Datum: roll axis of a robot's forearm; depths measured back from the forearm's rear face; mm.
- Closes the slot that an elbow cover leaves below the forearm's reducer, so that no finger or tool meets the turning parts.
- Slot: half width 45.8 at its top, 1.3 above the axis, widening by 1° a side downward.
- The reducer's flange, Ø80, turns from depth 0 to 6. Behind it, from depth 6, a stop of radius 44.5 turns.
- Fixing: casting face at depth 4.5 with M3 threads 49 below the axis, ±30 across. The face ends 54 below the axis.
- The forearm, 108 wide and 87 high about the axis, is already in place and upright when this part goes on; the cover comes later, from above.
- Largest gap allowed: 2.5.
- Seen from outside, beside painted castings. 800 a year.

Between the casting's face and the forearm there are 4.5 mm. A flat 3 mm sheet leaves 1.5 mm in front, and as much behind it to the turning stop. Screw heads have no room there, so both holes are countersunk.

The reducer cannot be taken off to thread a closed ring over it. The guard is therefore a horseshoe, open at the top, and slides in from below. Its inner edge has R42, which leaves 2 mm round the turning flange.

The outer edges follow the slot with 0.3 mm of play. The legs reach 1 mm above the axis and are only 3.5 mm wide there. They carry no load.

Aluminium 5052 is laser-cut, countersunk and painted like the castings beside it.

The part in FreeCAD (millimetres):

```python
"""J4 guard. J4 is the forearm's roll axis, here at x = 0, y = 90, with y up.
The guard's back is z = 0, at depth 4.5; z points to the forearm."""

import math
import FreeCAD as App
import Part
from FreeCAD import Vector


def pairs_u(*points):
    return [(side * u, v) for u, v in points for side in (-1, 1)]


ELBOW_OFFSET = 90
MOULD_DRAFT = 1
CLEAR = {3: 3.4, 4: 4.5, 5: 5.5, 8: 9}
SUNK_HEAD = {3: 6.72, 4: 8.96}  # ISO 10642
ELBOW_OPENING = 42
GUARD_HALF, GUARD_T, GUARD_LOW, GUARD_SCREWS = 45.5, 3, 36, pairs_u((30, 41))
J4_AXIS = (0, ELBOW_OFFSET)


def slope(height, draft=MOULD_DRAFT):
    return height * math.tan(math.radians(draft))


def guard_plan(low):
    top, half = ELBOW_OFFSET + 1, GUARD_HALF
    foot = half + slope(top - low)
    corners = [Vector(-foot, low, 0), Vector(foot, low, 0), Vector(half, top, 0), Vector(-half, top, 0)]
    return Part.Face(Part.makePolygon(corners + corners[:1]))


def guard_blank(thickness):
    """Fills the elbow cover's notch under the J4 reducer, so that the turning forearm passes no opening."""
    plate = guard_plan(GUARD_LOW).extrude(Vector(0, 0, thickness))
    top_corners = [e for e in plate.Edges
                   if e.CenterOfMass.y > ELBOW_OFFSET and abs(e.CenterOfMass.z - thickness / 2) < 0.01]
    plate = plate.makeFillet(1, top_corners)
    opening = Part.makeCylinder(ELBOW_OPENING, thickness + 2, Vector(*J4_AXIS, -1))
    # The cylinder's seam goes to the open top
    opening.rotate(Vector(*J4_AXIS, 0), Vector(0, 0, 1), 90)
    return plate.cut(opening)


def screw_hole(piece, at, d, sink):
    """Takes a through hole with a 90 degree countersink out of the guard's front."""
    drill = Part.makeCylinder(d / 2, GUARD_T + 2, Vector(*at, -1))
    depth = (sink - d) / 2
    head = Part.makeCone(d / 2, sink / 2 + 1, depth + 1, Vector(*at, GUARD_T - depth))
    return piece.cut(drill).cut(head)


piece = guard_blank(GUARD_T)
for at in GUARD_SCREWS:
    piece = screw_hole(piece, at, CLEAR[3], SUNK_HEAD[3])

result = piece
Part.show(result)
```
